- Carries and drives one front wheel of a small jumping robot.
- Datum: the axle's inner end; stations in mm outward.
- Drive comes from a loose 6 mm hexagon shaft that reaches 8.9 into the end. At most 4.1 N m, 210 rpm.
- Ball bearing, 12 bore, at 3 to 9, held inward by a retaining ring.
- Needle bearing's inner ring, 12 bore, at 26 to 38, held inward by another ring.
- Lip seal for a 15 mm shaft at 38.4 to 43.4.
- Wheel hub: web from 44 to 49.5 with an 11 mm hexagon hole. A cap with an M8 x 1 thread clamps it from outside and has room for the axle up to 60.
- A landing puts up to 9 kN on the tread, in the plane at 29.5. The hub's mouth touches the bearing carrier when it tilts, and relieves the axle.
- Mud outside the seal.
- 100 a year.

Bearings, seal, hub and cap follow each other along one line, so I turn the axle from 42CrMo4 bar in rising and falling steps and nickel-plate it against rust.

Both bearing seats are 12.01 mm, a light press. The needle ring stops against a 15 mm collar, which is also the seal's track and the hub's shoulder. Two 1 mm grooves take the retaining rings. Between the seats the shaft drops to 10 mm, so the needle ring, once pressed past the ball bearing's seat, slides freely to its own.

The hexagon is milled to 10.92 mm across flats and ends 0.5 mm inside the hub's outer face, so the cap clamps the hub and not the axle.

The inner end has a 6.08 mm hexagon socket, 9 mm deep, over a 6 mm pilot hole. The hole runs on to 38 mm and takes out weight, but ends at the collar: the part that bends most, toward the hub, stays solid. In the waist, 4.1 N m makes only 24 MPa of shear.

The part in CadQuery (millimetres):

```python
"""Front axle. Its inner end is at z = 0, and z runs outward. The Y_ stations count from the robot's centre plane, where that end lies at 145."""

from math import cos, radians, tan
import cadquery as cq

EDGE = 0.3                     # lead-in and edge break
Y_BEARING_IN = 148
Y_BEARING_OUT = 171
Y_HUB_WEB = 189
Y_BOSS = 194.5
B6901 = (12, 24, 6, 15.8)
NEEDLE_RACE = (12, 15, 12)
SLIP = 0.04                    # a sliding fit, for each face: off the hub's hexagon, onto the socket
TIGHT = 0.01                   # bearing seats: k6, onto the shaft
POINT = 140                                            # angle of the drills' points


def hexagon(flats):
    """The diameter over corners of a hexagon across flats."""
    return flats / cos(radians(30))


HUB_HEX = 11
AXLE_THREAD = (8, 1)
AXLE_D, AXLE_SEAT, AXLE_COLLAR, AXLE_END = B6901[0], B6901[0] + TIGHT, 15, 203.5
FLOAT_HEX = 6
SOCKET = 9
Y_AXLE_IN = 145
Y_RACE_SEAT, Y_COLLAR, FRONT_WAIST, AXLE_GROOVE_D = Y_BEARING_OUT - 2, Y_BEARING_OUT + NEEDLE_RACE[2], 10, AXLE_D - 0.7
LEAD_IN = 0.5
THREAD_CHAMFER = 0.7
PILOT_DEPTH = 38

seat, waist, collar = AXLE_SEAT / 2, FRONT_WAIST / 2, AXLE_COLLAR / 2
boss, thread = (HUB_HEX + 1.5) / 2, AXLE_THREAD[0] / 2
neck = thread - THREAD_CHAMFER

# (radius, station) points of the half section
FRONT_AXLE_OUT = [
    (0, Y_AXLE_IN),
    (seat - LEAD_IN, Y_AXLE_IN),
    (seat, Y_AXLE_IN + LEAD_IN),
    (seat, Y_BEARING_IN + B6901[2] + 1),
    (waist, Y_BEARING_IN + 10),
    (waist, Y_RACE_SEAT - 2),
    (seat, Y_RACE_SEAT),
    (seat, Y_COLLAR),
    (collar - EDGE, Y_COLLAR),
    (collar, Y_COLLAR + EDGE),
    (collar, Y_HUB_WEB - EDGE),
    (collar - EDGE, Y_HUB_WEB),
    (boss, Y_HUB_WEB),
    (boss, Y_BOSS - 0.5 - EDGE),
    (boss - EDGE, Y_BOSS - 0.5),
    (neck, Y_BOSS - 0.5),
    (neck, Y_BOSS + 1),
    (thread, Y_BOSS + 1 + THREAD_CHAMFER),
    (thread, AXLE_END - THREAD_CHAMFER),
    (neck, AXLE_END),
    (0, AXLE_END),
]

axle = (
    cq.Workplane("XZ", origin=(0, 0, -Y_AXLE_IN))
    .polyline(FRONT_AXLE_OUT)
    .close()
    .revolve(360, (0, 0), (0, 1))
)

# retaining ring grooves
for y in (Y_BEARING_IN, Y_BEARING_OUT):
    groove = (
        cq.Workplane("XY", origin=(0, 0, y - 1 - Y_AXLE_IN))
        .circle((AXLE_D + 1) / 2)
        .circle(AXLE_GROOVE_D / 2)
        .extrude(1)
    )
    axle = axle.cut(groove)

# hexagon for the hub
waste = (
    cq.Workplane("XY", origin=(0, 0, Y_HUB_WEB - Y_AXLE_IN))
    .circle(AXLE_COLLAR / 2)
    .polygon(6, hexagon(HUB_HEX - 2 * SLIP))
    .extrude(Y_BOSS - Y_HUB_WEB)
)
axle = axle.cut(waste)

# pilot of the socket
pilot = (
    cq.Workplane("XZ")
    .polyline([
        (0, 0),
        (FLOAT_HEX / 2 + 0.7, 0),
        (FLOAT_HEX / 2, 0.7),
        (FLOAT_HEX / 2, PILOT_DEPTH),
        (0, PILOT_DEPTH + FLOAT_HEX / 2 / tan(radians(POINT / 2))),
    ])
    .close()
    .revolve(360, (0, 0), (0, 1))
)
axle = axle.cut(pilot)

socket = cq.Workplane("XY").polygon(6, hexagon(FLOAT_HEX + 2 * SLIP)).extrude(SOCKET)
result = axle.cut(socket)
```
